On the right side of a pair of sunglasses, a sprung temple turns on this part, and must stay open or folded by itself. All sizes are from the hinge screw's axis. The inner face of the end piece, 4.4 mm high, lies 1.9 mm outward and ends 1.9 mm behind; the part is brazed to it.

The temple's stainless nose is flat, 3 mm high and stands 1.9 mm behind the axis when open. A spring pulls it forward with 7.6 N, and it can yield 0.74 mm. It folds inward by 84°. A steel eye of 1.6 mm radius and 1.18 mm thickness turns on the M1.4 x 0.3 screw, which is 3.6 mm long. The temple loads the eye with 125 N·mm up or down. 50,000 a year, and as many mirrored.

Two ears round the eye also serve as the cam, so no separate catch is needed. Each has a flat 1.9 mm behind the axis for the open temple and another 1.9 mm inward for the folded one. The corner between them has a 1.2 mm radius and lifts the nose 0.29 mm, well within its 0.74 mm. Past the corner, the spring pulls the temple on towards the next flat and holds it folded.

The slot is 1.2 mm wide, a saw's width, and leaves the eye 0.02 mm of play. The upper ear is 0.9 mm thick and drilled 1.45 mm. The lower is 1.2 mm thick and tapped, for about four pitches.

A foot runs 4 mm forward of the axis to lengthen the braze. The part is milled from nickel silver bar, which brazes easily and, greased, is less prone to gall against stainless steel than another stainless part.

The model, in CadQuery:

```python
"""Right knuckle. Two ears on a foot. Each ear is a cam with one flat for open and one for folded."""

import cadquery as cq

HINGE_SCREW = (1.4, 0.3, 3.6, 2.2, 0.5, 0.35)  # M1.4; its cone draws the eye into line, its head nips the ears
PIVOT_HOLE = 1.45
HINGE_H, HINGE_IN = 3, 1.9  # height, and the screw's distance from the strip
EDGE_BREAK = 0.3
CAM_FLAT, CAM_R, KNUCKLE_FOOT, KNUCKLE_TOE = 1.9, 1.2, 4, 1.1
EYE_R = 1.6
EAR_GAP = 1.2
LOWER_EAR = 1.2
EYE_ROOM = 0.2
KNUCKLE_H = HINGE_H / 2 + EAR_GAP / 2 + LOWER_EAR

knuckle = (
    cq.Workplane("XY", origin=(0, 0, HINGE_H / 2))
    .polyline([(CAM_FLAT, -CAM_FLAT), (CAM_FLAT, HINGE_IN), (-KNUCKLE_FOOT, HINGE_IN),
               (-KNUCKLE_FOOT, HINGE_IN - KNUCKLE_TOE), (-CAM_FLAT, -CAM_FLAT)])
    .close()
    .extrude(-KNUCKLE_H)
)
knuckle = knuckle.edges("|Z").edges("<Y").fillet(CAM_R)
knuckle = knuckle.edges("|Z").edges(">X and >Y").fillet(EDGE_BREAK)

eye_slot = (
    cq.Workplane("XY", origin=(-EYE_R - EYE_ROOM, -CAM_FLAT, 0))
    .box(CAM_FLAT + EYE_R + EYE_ROOM, CAM_FLAT + HINGE_IN, EAR_GAP, centered=(False, False, True))
)
knuckle = knuckle.cut(eye_slot)

knuckle = (
    knuckle
    .faces(">Z").workplane(origin=(0, 0, 0)).hole(HINGE_SCREW[0])  # the lower ear is tapped
    .faces(">Z").workplane(origin=(0, 0, 0)).hole(PIVOT_HOLE, HINGE_H / 2)
)

result = knuckle
```
